- This housing joins a robot's lower arm to its rolling forearm and carries both drives.
- Datum: lift axis along y; x toward the hand, z up; mm.
- Lift reducer, from the -y side: pilot 134, flange 159 bearing at y = -65, twelve M6 on 147.
- Lift motor: face at y = 15, pilot 95, four M6 on 115.
- Roll axis: along x at y = 0, z = 250. Front bearing 95 x 18 with its rear face at x = 190, and a 100 mm seal. Rear bearing holder: pilot 108, face at x = 112, six M5 on 120.
- Roll pinion: along y at x = 165, z = 222. Its case seats at y = 76, pilot 44, four M5 on 62.
- Cable grommet: 40 hole at x = 195, z = 100. Stop pin: 22 across at x = 92, z = 68. Air valve: two M5 at (x, y) = (-9, -21) and (45, -21), z = 92.
- Peak loads: 1,000 N m about the lift axis, 650 N m bending at the roll bearings.
- Gears run in grease, with grit outside. 1,500 a year.

Three axes cross at different heights here, and the roll gears need their 28 mm offset held closely. One casting keeps every seat in the same piece of metal, so the offset depends on boring and on the gear case's pilot fit, and not on bolt clearance.

A356 keeps weight off the arm. The form has closed gear rooms and a hollow neck, which sand cores can make and a plain metal die can't. The mould parts through the roll axis and takes five cores.

A 178 mm drum surrounds the lift reducer and leaves about 7 mm of wall outside its flange recess. A neck 78 mm wide carries the roll head above it. The front roll bearing is pressed in by 0.02 mm against a shoulder at x = 190.

The stop pin has a socket 55 mm deep in a solid boss, because it is struck from the side. Seats carry machining stock, and the cast walls are drafted.

CAD program (build123d, mm):

```python
"""Elbow housing."""

import math
from bisect import bisect
from collections import namedtuple
from functools import cache
from itertools import accumulate
from build123d import *

OFFSET = 250
STOCK, DRAFT, LEAD = 3, 1.2, 0.5  # machining stock, draft, lead-in chamfer
TIGHT = 0.02  # interference of a bearing seat; half of it up to 30 across
PITCH = {3: 0.5, 4: 0.7, 5: 0.8, 6: 1, 8: 1.25, 10: 1.5, 12: 1.75, 16: 2}
STOP_D = 22
STOP_DEPTH = 55
CARRIER_FACE = -101
ELBOW_R, J3_MOTOR_FACE, NECK_NEAR, NECK_FAR, BULGE = 89, 15, -48, 30, -88
ROLL_REAR = 112
ROLL_FRONT = 225
CASE_FACE = 76
CABLE_EYE, VALVE_PAD = (195, 100), 92
J4_PINION = (165, OFFSET - 28)  # hypoid pinion under the roll axis
Motor = namedtuple("Motor", "frame length flange cap_d cap_h pilot circle screw shaft reach key end_screw socket")
MEDIUM_MOTOR = Motor(100, 152, 12, 120, 30, 95, 115, 6, 19, 28, 6, 5, 22)
Reducer = namedtuple("Reducer", "out_d case_d flange_d length flange_from flange_to case_circle case_screw out_circle out_count out_screw bore drain")  # drain: radius and angle of the grease hole in the output face
J3_REDUCER = Reducer(116, 134, 159, 54, 20, 36, 147, 6, 86, 9, 10, 24, (25, 180))
CASE_SCREWS = 12


def near(y, x=0, z=0):
    """A face that looks toward -y; its points are (x, z)."""
    return Plane((x, y, z), (1, 0, 0), (0, -1, 0))


def far(y, x=0, z=0):
    """A face that looks toward +y; its points are (x, -z)."""
    return Plane((x, y, z), (1, 0, 0), (0, 1, 0))


def front(x, y=0, z=0):
    """A face that looks toward +x; its points are (y, z)."""
    return Plane((x, y, z), (0, 1, 0), (1, 0, 0))


def rear(x, y=0, z=0):
    """A face that looks toward -x; its points are (y, -z)."""
    return Plane((x, y, z), (0, 1, 0), (-1, 0, 0))


def up(z, x=0, y=0):
    return Plane((x, y, z), (1, 0, 0), (0, 0, 1))


def flipped(points):
    """The same points as seen from the opposite face."""
    return [(p[0], -p[1], *p[2:]) for p in points]


def polar(r, angle, about=(0, 0)):
    return about[0] + r * math.cos(math.radians(angle)), about[1] + r * math.sin(math.radians(angle))


def bolt_circle(d, count, start=0, about=(0, 0)):
    return [polar(d / 2, start + 360 * k / count, about) for k in range(count)]


def oblong(u0, u1, v0, v1, r):
    return [(u0, v0, r), (u1, v0, r), (u1, v1, r), (u0, v1, r)]


def disc(d, at=(0, 0)):
    return Face(Wire.make_circle(d / 2, Plane((*at, 0))))


def outline(corners):
    """A face through corners (u, v) or (u, v, radius)."""
    if isinstance(corners, Face):
        return corners
    if sum(a[0] * b[1] - a[1] * b[0] for a, b in zip(corners, corners[1:] + corners[:1])) < 0:
        corners = corners[::-1]
    points, turns = [Vector(*c[:2]) for c in corners], []
    for k, (p, corner) in enumerate(zip(points, corners)):
        a, b = (points[k - 1] - p).normalized(), (points[(k + 1) % len(points)] - p).normalized()
        r, half = corner[2] if len(corner) > 2 else 0, math.radians(a.get_angle(b)) / 2
        turns.append((p + a * r / math.tan(half), p + (a + b).normalized() * (r / math.sin(half) - r), p + b * r / math.tan(half)) if r else (p,))
    edges = []
    for turn, following in zip(turns, turns[1:] + turns[:1]):
        if len(turn) > 1:
            edges.append(Edge.make_three_point_arc(*turn))
        if (following[0] - turn[-1]).length > 1e-6:
            edges.append(Edge.make_line(turn[-1], following[0]))
    return Face(Wire(edges))


def belt(a, ra, b, rb):
    """The face that a belt round two circles encloses."""
    way, open_ = math.degrees(math.atan2(b[1] - a[1], b[0] - a[0])), math.degrees(math.acos((ra - rb) / math.dist(a, b)))
    first, second = [polar(ra, way + t, a) for t in (open_, 180, -open_)], [polar(rb, way + t, b) for t in (-open_, 0, open_)]
    return Face(Wire([Edge.make_three_point_arc(*first), Edge.make_line(first[2], second[0]), Edge.make_three_point_arc(*second), Edge.make_line(second[2], first[0])]))


def prism(plane, shape, height):
    return Solid.extrude(plane * outline(shape), plane.z_dir * height)


def slab(plane, shape, height, edge=0, draft=DRAFT):
    """A drafted prism that rises from a parting plane, its top edge rounded."""
    solid = Solid.extrude_taper(outline(shape), (0, 0, height), draft)
    if edge:
        solid = solid.fillet(edge, solid.faces().sort_by(Axis.Z)[-1].edges())
    return plane * solid


def spun(plane, points):
    """A body of revolution about the plane's normal, through (radius, height) or (radius, height, corner radius)."""
    return plane * Solid.revolve(Plane.XZ * outline(points), 360, Axis.Z)


def drafted_ends(plane, start, end):
    """Trims the stock on a casting's two end faces to a degree of draft; the plane's y is the pull."""
    fall = 400 * math.tan(math.radians(1.05))
    return prism(plane.offset(-400), [(start, 0), (start + fall, -400), (end - fall, -400), (end, 0), (end - fall, 400), (start + fall, 400)], 800)


def blended(main, other, radius):
    """Two cast bodies as one, with a fillet where they meet."""
    whole = main.fuse(other)
    seams = [e for e in whole.edges() if all(b.shells()[0].distance_to(e @ 0.5) < 1e-3 for b in (main, other)) and all(old.distance_to(e @ 0.5) > 1e-3 for b in (main, other) for old in b.edges())]
    return whole.fillet(radius, seams)


def cross_section(x, y0, y1, z0, z1, n, mid, slope):
    """The outline across X at x: y0 to y1 wide at height mid, z0 to z1 high. n: 2 an ellipse, 3 full, 6 nearly square; (above, below) if they differ. Both halves lean in from mid by slope, the draft."""
    y, half, edges = (y0 + y1) / 2, (y1 - y0) / 2, []
    for high, power in zip((z1 - mid, z0 - mid), n if isinstance(n, tuple) else (n, n)):
        lean = min(slope * abs(high), 0.6 * half)
        turns = [k * math.pi / 400 for k in range(401)]
        rise = [abs(math.sin(t)) ** (2 / power) if 0 < k < 400 else 0 for k, t in enumerate(turns)]
        fine = [Vector(x, y + (half - lean * r) * math.copysign(abs(math.cos(t)) ** (2 / power), math.cos(t)), mid + high * r) for t, r in zip(turns, rise)]
        run = [0, *accumulate((b - a).length for a, b in zip(fine, fine[1:]))]
        spots = [(bisect(run, s := run[-1] * k / 12) - 1, s) for k in range(1, 12)]
        points = [fine[0], *(fine[i] + (fine[i + 1] - fine[i]) * ((s - run[i]) / (run[i + 1] - run[i])) for i, s in spots), fine[-1]]
        ways = [Vector(0, -lean, way * high).normalized() * (run[-1] / 12) for way in (1, -1)]
        edges.append(Edge.make_spline(points, ways, parameters=list(range(13)), scale=False))
    return Wire(edges)


def rounded(s, depth, how):
    """Rows that close the end s over depth: a "dome", a barrel about "y" or "z" (which narrows at its tip, for draft), or "flat" with an edge of that radius."""
    x, y0, y1, z0, z1, n, mid = s
    y, out = (y0 + y1) / 2, []
    for f in (0.12, 0.2, 0.3, 0.4, 0.5, 0.6, 0.7, 0.8, 0.87, 0.93, 0.97, 0.99, 1):
        fy, fz = {"dome": (f, f), "y": (1, f), "z": (f, 1 - (1 - f) ** 4 * 1.3), "flat": (1, 1)}[how]
        edge = abs(depth) * (1 - f) * (how == "flat")
        out.append((x + depth * (1 - math.sqrt(1 - f * f)), y + (y0 - y) * fy + edge, y + (y1 - y) * fy - edge, mid + (z0 - mid) * fz + edge, mid + (z1 - mid) * fz - edge, n, mid))
    return out


def even(rows):
    """Rows at even steps, on curves that pass through the given ones and never overshoot them: a loft through uneven sections bulges."""
    flat = [(*r[:5], *(r[5] if isinstance(r[5], tuple) else (r[5], r[5])), r[6]) for r in rows]
    steps = [math.hypot(b[0] - a[0], max(abs(v - u) for u, v in zip(a[1:5], b[1:5]))) for a, b in zip(flat, flat[1:])]
    rates = [[(v - u) / h for u, v in zip(a, b)] for a, b, h in zip(flat, flat[1:], steps)]
    slopes = [rates[0], *([2 * p * q / (p + q) if p * q > 0 else 0 for p, q in zip(a, b)] for a, b in zip(rates, rates[1:])), rates[-1]]
    out, count = [], min(max(round(sum(steps) / 15), 20), 40)
    for i in range(count):
        s, k = i * sum(steps) / (count - 1), 0
        while k < len(steps) - 1 and s > steps[k]:
            s, k = s - steps[k], k + 1
        t, h = s / steps[k], steps[k]
        r = [(1 + 2 * t) * (1 - t) ** 2 * a + t * (1 - t) ** 2 * h * p + t * t * (3 - 2 * t) * b + t * t * (t - 1) * h * q for a, b, p, q in zip(flat[k], flat[k + 1], slopes[k], slopes[k + 1])]
        out.append((*r[:5], (r[5], r[6]), r[7]))
    return out


def laid(rows, wall, start, end, past):
    rows = [(*r[:5], r[5] if len(r) > 5 else 2.5, r[6] if len(r) > 6 else (r[3] + r[4]) / 2) for r in rows]
    if wall:
        slope = lambda k, i: (rows[min(k + 1, len(rows) - 1)][i] - rows[max(k - 1, 0)][i]) / (rows[min(k + 1, len(rows) - 1)][0] - rows[max(k - 1, 0)][0])
        rows = [(r[0], *(r[i] + wall * math.hypot(1, slope(k, i)) * (1 if i % 2 else -1) for i in range(1, 5)), *r[5:]) for k, r in enumerate(rows)]
    for way, how in ((1, start), (-1, end)):
        first, rest = (rows[0], rows[1:]) if way > 0 else (rows[-1], rows[-2::-1])
        first = (first[0] + way * (wall if how else -past * bool(wall)), *first[1:])
        rows = ((rounded(first, way * max(how[0] - wall, 1), how[1]) if how else [first]) + rest)[::way]
    return even(rows)


def lofted(rows, wall=0.0, start=None, end=None, past=1.0, draft=1.5):
    """A smooth link along X through rows (x, half height, far side, near side, fullness, widest line). start, end: (depth, how) closes that end. With wall: the room inside."""
    rows = laid([(x, -half, half, -y_far, -y_near, n, -y_mid) for x, half, y_far, y_near, n, y_mid in rows], wall, start, end, past)
    around = [(rows[max(k - 1, 0)], rows[min(k + 1, len(rows) - 1)]) for k in range(len(rows))]
    steep = [min(math.hypot(1, max(abs(b[1] - a[1]), abs(b[2] - a[2])) / (b[0] - a[0])), 4) for a, b in around]
    return Solid.make_loft([Plane.XZ * cross_section(*r, math.tan(math.radians(draft)) * s) for r, s in zip(rows, steep)])


CENTRE = ((0, 0),)
Bore = namedtuple("Bore", "d depth at top fit island led", defaults=(CENTRE, 0, False, 0, False))  # fit: H7, but N7 on 95 for the front roll bearing's press seat; chamfered at top unless it is led by a slightly wider bore; island: a spigot left in its middle
Pocket = namedtuple("Pocket", "shape depth")
Drill = namedtuple("Drill", "d depth at top sink", defaults=(CENTRE, 0, 0))
Tap = namedtuple("Tap", "d depth at top", defaults=(CENTRE, 0))
Ream = namedtuple("Ream", "d depth at top", defaults=(CENTRE, 0))
HEADROOM, POINT = 18, math.tan(math.radians(20))  # cleared above each face; cone of a 140 degree drill


def zero_mark(inner, outer, angle, depth, about=(0, 0)):
    """A radial groove; with an axis at zero, those of its two links stand in line and the encoder is set by them"""
    return Pocket(Pos(*about) * Rot(0, 0, angle) * outline(oblong(inner, outer, -1.5, 1.5, 1.5)), depth)


def stop_socket(at, top):
    return Bore(STOP_D, top + STOP_DEPTH, [at], top, True)


def pilot_hole(f):
    """Diameter and full depth of the hole that is drilled for a feature."""
    if isinstance(f, Tap):
        return round(f.d - PITCH[f.d] + 0.01, 1), f.depth + 2 * PITCH[f.d]
    return (f.d - 0.2, f.depth + 1) if isinstance(f, Ream) else (f.d, f.depth)


def cutter(f):
    """Half the section of what a round feature takes away."""
    r = f.d / 2
    if isinstance(f, Bore) and f.island:
        inner = f.island / 2
        return [(inner - LEAD, HEADROOM), (r, HEADROOM), (r, -f.depth), (inner, -f.depth), (inner, -f.top - LEAD), (inner - LEAD, -f.top)]
    if isinstance(f, Bore):
        mouth = [(r + LEAD, HEADROOM), (r + LEAD, -f.top), (r, -f.top - LEAD)] if f.fit and not f.led else [(r, HEADROOM)]
        return [(0, HEADROOM), *mouth, (r, -f.depth), (0, -f.depth)]
    (d, depth), top = pilot_hole(f), STOCK - f.top
    if isinstance(f, Drill):
        wall = [(f.sink / 2, top), (f.sink / 2, -f.top), (r, r - f.sink / 2 - f.top)] if f.sink else [(r, top)]
    else:
        wall = [(r, top), (r, -f.top - f.depth), (d / 2, -f.top - f.depth)]
    return [(0, top), *wall, (d / 2, -f.top - depth), (0, -f.top - depth - POINT * d / 2)]


def machine(sides):
    """Cuts the features from the part that is being built."""
    for plane, features in sides.values():
        for f in features:
            if isinstance(f, Pocket):
                add(prism(plane.offset(-f.depth), f.shape, f.depth + HEADROOM), mode=Mode.SUBTRACT)
            else:
                add([plane * spun(up(0, *p), cutter(f)) for p in f.at], mode=Mode.SUBTRACT)


J3_BUFFER_AT = (92, 68)
NECK = [(0, -70, 20), (110, -28, 80), (218, 52, 40), (266, 84, 22), (262, 126, 20), (212, 146, 25), (212, 215, 8), (153, 215, 8), (153, 116, 4), (70, 116, 25), (0, 40, 10)]
CHAMBER = [(50, 10, 20), (122, 2, 34), (168, 52, 40), (158, 113, 26), (62, 113, 34)]
ROLL_ROWS = [(ROLL_REAR - 4, 70, 74, -72, 3.4, 0), (130, 74, 78, -77, 3.8, 0), (165, 75, 78, -78, 3.8, 0), (200, 72, 76, -75, 3.2, 0), (ROLL_FRONT + 4, 67, 66, -66, 2.3, 0)]


@cache
def elbow_skin():
    drum = spun(near(0), [(0, 90), (ELBOW_R - 2, 90, 4), (ELBOW_R, 0), (ELBOW_R - 1, -J3_MOTOR_FACE - STOCK, 8), (0, -J3_MOTOR_FACE - STOCK)])
    neck = slab(near(0), NECK, -NECK_NEAR, 6).fuse(slab(far(0), flipped(NECK), NECK_FAR, 6))
    head = Pos(0, 0, OFFSET + 4) * (lofted(ROLL_ROWS) & drafted_ends(up(0), ROLL_REAR - STOCK, ROLL_FRONT + STOCK))
    with BuildPart() as skin:
        add(blended(blended(neck, head, 8), drum.fuse(slab(near(-10), CHAMBER, -10 - BULGE, 14)), 4))
        pad = oblong(-22, 58, 40, VALVE_PAD + STOCK, 6)
        add([slab(near(0), pad, 56, 3), slab(far(0), flipped(pad), 12, 3)])
        add(slab(far(30, *J4_PINION), disc(78), CASE_FACE + STOCK - 30))
    return skin.part


def case_holes(r):
    return bolt_circle(r.case_circle, CASE_SCREWS, 15)


def motor_holes(m, about=(0, 0)):
    return bolt_circle(m.circle, 4, 45, about)


GROMMET_HOLE = 40
FOOT_SCREWS = [(-8, 0), (8, 0)]
VALVE_SCREWS = [(-9, -21), (45, -21)]


def reducer_seat(r, room, depth):
    """Flange recess, tapped circle, pilot and gear room, from the casting's open face; the reducer's flange bears on the recess's floor, at depth."""
    return [Bore(r.flange_d + 2, depth), Bore(r.case_d, depth + r.length + 4 - r.flange_to, top=depth, fit=True),
            Bore(*room), Tap(r.case_screw, round(1.3 * r.case_screw + 3), case_holes(r), depth)]


def spots(place, points):
    return [tuple((place * Pos(*p)).position)[:2] for p in points]


J3_RECESS = -90
CASE_SPIGOT = 14
CASE_PILOT = 44
HOLDER_SCREWS = bolt_circle(120, 6)
GEAR_CASE_SCREWS = bolt_circle(62, 4, 45, J4_PINION)
CHAMBER_PLUG = (128, 78)
J3_PORTS = [(-58, 0), (58, 0)]
J4_INLET = (165, -292)
INLET_SINK = 5
NECK_POST = Pos(238, -CABLE_EYE[1]) * Rot(0, 0, 90)
ELBOW_SIDES = {
    "arm side": (near(J3_RECESS), [*reducer_seat(J3_REDUCER, (124, 60), CARRIER_FACE + J3_REDUCER.flange_to - J3_RECESS),
                                   Tap(8, 23, [CHAMBER_PLUG], BULGE - J3_RECESS), stop_socket(J3_BUFFER_AT, BULGE - J3_RECESS), Tap(12, 20, [(243, 105)], NECK_NEAR - J3_RECESS),
                                   zero_mark(82, 93, 90, 2)]),
    "cable eye": (near(NECK_NEAR), [Bore(GROMMET_HOLE, 36, [CABLE_EYE])]),
    "motor side": (far(J3_MOTOR_FACE), [Bore(142, 0), Bore(MEDIUM_MOTOR.pilot, 5, fit=True), Bore(45, 21, top=5, fit=True), Bore(36, 47),
                                        Tap(6, 15, motor_holes(MEDIUM_MOTOR)), Drill(5, 31, J3_PORTS), Tap(6, 8, J3_PORTS),
                                        Tap(4, 9, spots(NECK_POST, FOOT_SCREWS), J3_MOTOR_FACE - NECK_FAR)]),
    "gear case seat": (far(CASE_FACE), [Bore(170, 0, flipped([J4_PINION])), Bore(CASE_PILOT, CASE_SPIGOT + 1, flipped([J4_PINION]), fit=True), Bore(24, 50, flipped([J4_PINION])), Tap(5, 11, flipped(GEAR_CASE_SCREWS)),
                                        Bore(14, INLET_SINK, [J4_INLET]), Drill(5, 44, [J4_INLET], INLET_SINK), Tap(6, 8, [J4_INLET], INLET_SINK)]),
    "roll front": (front(ROLL_FRONT, 0, OFFSET), [Bore(150, 0), Bore(100, 12, fit=True), Bore(95 - TIGHT, 35, top=12, fit=True), Bore(86, 47), zero_mark(58, 76, 90, 2)]),
    "roll rear": (rear(ROLL_REAR, 0, OFFSET), [Bore(176, 0), Bore(108, 24, fit=True), Bore(107, 70), Tap(5, 13, HOLDER_SCREWS)]),
    "valve pad": (up(VALVE_PAD), [Pocket(oblong(-40, 53, -72, 28, 11), 0), Tap(5, 12, VALVE_SCREWS)]),
}


def elbow_rooms():
    hollow = [(100, 14, 8), (128, 18, 16), (156, 56, 28), (148, 103, 16), (72, 103, 14), (68, 66, 8)]
    return [spun(near(J3_RECESS), [(0, 25), (77, 25), (78, -22, 3), (64, -22, 3), (60, -57), (60, -82, 2), (32, -82, 6), (30, -57, 3), (15, -57, 3), (15, J3_RECESS), (14, -135), (0, -135)]),
            spun(front(0, 0, OFFSET), [(0, 66), (50, 70), (50, 179, 4), (40, 179, 3), (40, 193, 2), (44, 193, 2), (44, 262), (0, 266)]),
            spun(far(0, *CABLE_EYE), [(0, -75), (16, -75), (17, -20, 3), (27, -10, 8), (29, NECK_FAR), (28, 55), (0, 55)]),
            slab(near(NECK_FAR), hollow, NECK_FAR - BULGE - 20, 5) - slab(far(BULGE, *J3_BUFFER_AT), belt((-20, 0), 30, (0, 0), 23), STOP_DEPTH + 8, 5),
            slab(near(NECK_FAR), oblong(165, 200, 138, 174, 10), 66, 5)]


skin = elbow_skin()
rooms = elbow_rooms()
sides = ELBOW_SIDES

with BuildPart() as part:
    add(skin)
    add(rooms, mode=Mode.SUBTRACT)
    machine(sides)

result = part.part
```
